Body of a spring balancer that helps lift a robot arm. Datum: where the trunnion axis crosses the spring axis; forward is toward the rod.

- Swings through about 40° on two 22 mm pins, in plain bushes 25 mm outside and 10 long, between cheeks 182 mm apart.
- Holds springs 142 mm across, 312 long when free and 32 N/mm together, and a piston 146 across and 12 thick that must enter from the front. The piston's rear face travels from 80 mm behind the datum to 38 ahead.
- A nut and rod end, 35 mm across, reach 102 mm behind the datum.
- Front cap: joint face 208 mm ahead, spigot 154 mm across and 4 long, twelve M6 on a 163 mm circle.
- Rear lid: four M4 on a 70 mm circle; an M10 thread in its middle takes the breather, or a jack screw that bears on the rod's end.
- Load: up to 5.1 kN pushes the cap forward; the pins hold it back.
- Oil mist and scale outside; 300 a year.

The load is modest: 5.1 kN is 425 N for each cap screw and 2.55 kN for each pin, or 2,550 / (22 × 10) = 11.6 MPa on a bush. Aluminium A356 carries that. Sand casting gives barrel, rear wall and trunnion bosses in one piece round a single core.

The barrel is 174 mm outside and 151 inside, which leaves the piston 2.5 mm all round. The front is open to full bore, so piston and springs go in there. The rear wall has a 56 mm opening, through which nut and rod end pass; the rear face lies at 108 mm, 6 behind the rod's furthest point.

Both ends are faced. The front has a 154 mm seat, 6 deep, for the cap. The trunnion bosses are faced at 88 mm each side, 3 mm short of the cheeks, and bored 25 mm right through the wall. The front rim thickens to 177 mm round the M6 threads.

The springs are never slack, and nothing in the barrel's look tells of it. On the arm they press the cap with 1.3 to 5.1 kN. With the rod free, its end rests on the rear lid, 6 mm further back than on the arm, and the springs are still squeezed by 34 mm, or 34 × 32 = 1,088 N. The M6 threads are 17 mm deep, so the cap screws let go before the springs do, and the cap flies off. So the barrel carries a warning plate on top, beside the cap: springs under load, jack the rod before its pin is drawn, take the balancer off the arm before the cap is opened, and let the cap out on three M6 threaded rods, 100 mm long. The plate is of engraved aluminium, 84 × 50 × 1 mm, bent to the barrel. Two M3 x 6 button screws hold it, since glue may let go in oil mist; their threads are 6 mm deep and stay blind in the 11.5 mm wall. To jack the rod, the arm is propped where the rod is furthest in, and the jack screw in the rear lid takes the 1.3 kN off the pin; drawn under load, the pin lets the rod shoot back with up to 5.1 kN. Off the arm, the jack screw is backed out until the rod rests on the lid, and the eye is unscrewed from the rod. The cap then goes on and comes off along three M6 threaded rods, 100 mm long, with nuts on washers 18 mm across, which span the cap's 11 mm screw recesses, in every fourth hole; each holds 363 N.

CAD program (build123d, mm):

```python
"""Balancer housing."""

import functools
import math
from typing import NamedTuple
from build123d import *

STOCK, DRAFT, LEAD_IN = 3, 1.5, 0.5
COARSE = {3: 0.5, 4: 0.7, 5: 0.8, 6: 1, 8: 1.25, 10: 1.5, 12: 1.75, 16: 2, 20: 2.5}


def ring(d, n, start=0.0, centre=(0, 0)):
    return [(centre[0] + d / 2 * math.cos(a), centre[1] + d / 2 * math.sin(a)) for a in (math.radians(start + 360 * k / n) for k in range(n))]


def both(v, about=0):
    return about - v, about + v


def up(z, x=0, y=0):
    return Plane((x, y, z), (1, 0, 0), (0, 0, 1))


def down(z, x=0, y=0):
    return Plane((x, y, z), (1, 0, 0), (0, 0, -1))


def ahead(x, y=0):
    return Plane((x, y, 0), (0, 1, 0), (1, 0, 0))


def behind(x, y=0):
    return Plane((x, y, 0), (0, 1, 0), (-1, 0, 0))


CENTRE = [(0, 0)]
CAN_R = 87
CAN_WALL = 11
CAN_BACK = -108
CAN_FRONT = 208
CAN_PLUG = 56
CAP_SCREWS, PLUG_SCREWS = ring(163, 12, 15), ring(70, 4, 45)
TRUNNION_BUSH = (22, 25, 10)
WARNING_AT, WARNING_SCREWS = (130, CAN_R, 0), [(x, 0) for x in both(36)]  # the plate that warns of the loaded springs, on top of the barrel


def tangents(circles):
    """A taut band round circles (x, y, r), anticlockwise; a negative r is hollow. For each: where it runs on, its middle, where it runs off."""
    ways = []
    for (x0, y0, r0), (x1, y1, r1) in zip(circles, [*circles[1:], circles[0]]):
        ways.append(math.atan2(y1 - y0, x1 - x0) + math.asin((r0 - r1) / math.hypot(x1 - x0, y1 - y0)))
    arcs = []
    for k, (x, y, r) in enumerate(circles):
        turn = (ways[k] - ways[k - 1]) % math.tau - (math.tau if r < 0 else 0)
        arcs.append([(x + r * math.sin(a), y - r * math.cos(a)) for a in (ways[k - 1], ways[k - 1] + turn / 2, ways[k])])
    return arcs


def inset(circles, by):
    return [(x, y, r - b) for (x, y, r), b in zip(circles, by if isinstance(by, tuple) else [by] * len(circles))]


def band(circles, z=0.0):
    if len(circles) == 1:
        return Wire.make_circle(circles[0][2], up(z, *circles[0][:2]))
    arcs, edges = [[Vector(*p, z) for p in arc] for arc in tangents(circles)], []
    for arc, following in zip(arcs, [*arcs[1:], arcs[0]]):
        edges += [Edge.make_three_point_arc(*arc), Edge.make_line(arc[2], following[0])]
    return Wire(edges)


def stacked(circles, levels, edges=()):
    """A ruled loft of an outline through levels (z, inset), with the edges at (z, radius) rounded."""
    solid = Solid.make_loft([band(inset(circles, by), z) for z, by in levels], ruled=True)
    for z, r in edges:
        solid = solid.fillet(r, [e for e in solid.edges() if abs((e @ 0).Z - z) < 1e-3 and abs((e @ 1).Z - z) < 1e-3])
    return solid


def drafted(circles, parting, *ends, edge=0, draft=DRAFT):
    """An outline at the parting, drawn with draft to one end or both."""
    levels = sorted([(parting, 0), *((z, abs(z - parting) * math.tan(math.radians(draft))) for z in ends)])
    return stacked(circles, levels, [(z, edge) for z in ends if edge])


def prism(circles, z0, z1):
    return Solid.extrude(Face(band(circles, z0)), (0, 0, z1 - z0))


def rod(d, z0, z1, at=(0, 0)):
    return Solid.make_cylinder(d / 2, abs(z1 - z0), up(min(z0, z1), *at))


def turned(profile):
    """A body of revolution about Z through corners (diameter, z); a third number rounds the corner."""
    face = Face(Wire.make_polygon([(p[0] / 2, 0, p[1]) for p in profile]))
    for d, z, r in (p for p in profile if len(p) == 3):
        face = face.fillet_2d(r, [face.vertices().sort_by_distance((d / 2, 0, z))[0]])
    return Solid.revolve(face, 360, Axis.Z)


class Cut(NamedTuple):
    """A feature that is cut into a face. The plane looks out of the metal; over is the metal that may stand above it."""
    name: str
    kind: str
    plane: Plane
    points: list
    size: float | list
    depth: float
    over: float = 0
    through: bool = False
    pitch: float = 0
    lead: tuple = (LEAD_IN, 45)


def faced(name, plane, outline, over=STOCK + 1, points=CENTRE):
    return Cut(name, "face", plane, points, outline if isinstance(outline, list) else [(0, 0, outline / 2)], 0, over)


def seat(name, plane, d, depth, points=CENTRE, through=False):
    """An H7 bore with a lead-in."""
    return Cut(name, "seat", plane, points, d, depth, 0, through)


def tapped(name, plane, points, size, depth, through=False, over=0, pitch=None):
    return Cut(name, "tap", plane, points, size, depth, over, through, pitch or COARSE[size])


def drill_depth(cut):
    """How deep the full diameter of the drill goes."""
    if cut.through:
        return cut.depth
    return cut.depth + (2.5 * cut.pitch if cut.kind == "tap" else 1.5)


def cutter(cut):
    d, top = cut.size, cut.over
    if cut.kind in ("face", "pocket"):
        return prism(d, -cut.depth, top)
    if cut.kind == "seat":
        wide, angle = cut.lead
        return turned([(0, -cut.depth), (d, -cut.depth), (d, -wide / math.tan(math.radians(angle))), (d + 2 * wide, 0), (0, 0)])
    if cut.kind in ("tap", "ream") and not cut.through:
        core, deep = d - (cut.pitch if cut.kind == "tap" else 0.2), drill_depth(cut)
        return turned([(0, -deep - core / 2 / math.tan(math.radians(70))), (core, -deep), (core, -cut.depth), (d, -cut.depth), (d, top), (0, top)])
    return rod(d, -cut.depth, top)


def machine(cuts):
    """Cuts the features into the part that is being built."""
    for large in (True, False):
        tools = [cut.plane.location * Pos(*p) * cutter(cut) for cut in cuts if (cut.kind in ("face", "pocket", "bore", "seat")) == large for p in cut.points]
        if tools:
            add(tools, mode=Mode.SUBTRACT)


def one(shape):
    return max(shape.solids(), key=lambda s: s.volume)


@functools.cache
def can_skin():
    with BuildPart() as skin:
        add(ahead(0).location * turned([(0, CAN_BACK - STOCK - 2), (CAN_PLUG + 34, CAN_BACK - STOCK), (CAN_PLUG + 40, CAN_BACK + 1), (2 * CAN_R, CAN_BACK + 6, 24), (2 * CAN_R, CAN_FRONT - 30), (2 * CAN_R + 3, CAN_FRONT - 26),
                                        (2 * CAN_R + 3, CAN_FRONT + 2), (0, CAN_FRONT + STOCK + 2)]))
        add(drafted([(0, 0, 28)], 0, *both(CAN_R + 1 + STOCK), draft=3))
    return one(skin.part)


@functools.cache
def can_room():
    inside = 2 * (CAN_R - CAN_WALL)
    return ahead(0).location * turned([(0, CAN_BACK - 8), (CAN_PLUG, CAN_BACK - 8), (CAN_PLUG, CAN_BACK + 13), (inside - 1, CAN_BACK + 15, 12), (inside - 1, CAN_FRONT + 8), (0, CAN_FRONT + 8)])


CAN_SPIGOT = 2 * (CAN_R - CAN_WALL) + 2
CAN_CUTS = [
    faced("cap face", ahead(CAN_FRONT), 2 * CAN_R + 24, 2 * STOCK),
    seat("cap pilot", ahead(CAN_FRONT), CAN_SPIGOT, 6),
    tapped("cap", ahead(CAN_FRONT), CAP_SCREWS, 6, 17),
    faced("rear face", behind(CAN_BACK), CAN_PLUG + 46, 2 * STOCK),
    tapped("rear cover", behind(CAN_BACK), PLUG_SCREWS, 4, 8),
    faced("near trunnion face", up(CAN_R + 1), 56),
    seat("near bush", up(CAN_R + 1), TRUNNION_BUSH[1], CAN_WALL + 4, through=True),
    faced("far trunnion face", down(-CAN_R - 1), 56),
    seat("far bush", down(-CAN_R - 1), TRUNNION_BUSH[1], CAN_WALL + 4, through=True),
    tapped("warning plate", Plane(WARNING_AT, (1, 0, 0), (0, 1, 0)), WARNING_SCREWS, 3, 6, over=1),
]

with BuildPart() as can:
    add(can_skin())
    add(can_room(), mode=Mode.SUBTRACT)
    machine(CAN_CUTS)

result = can.part
```
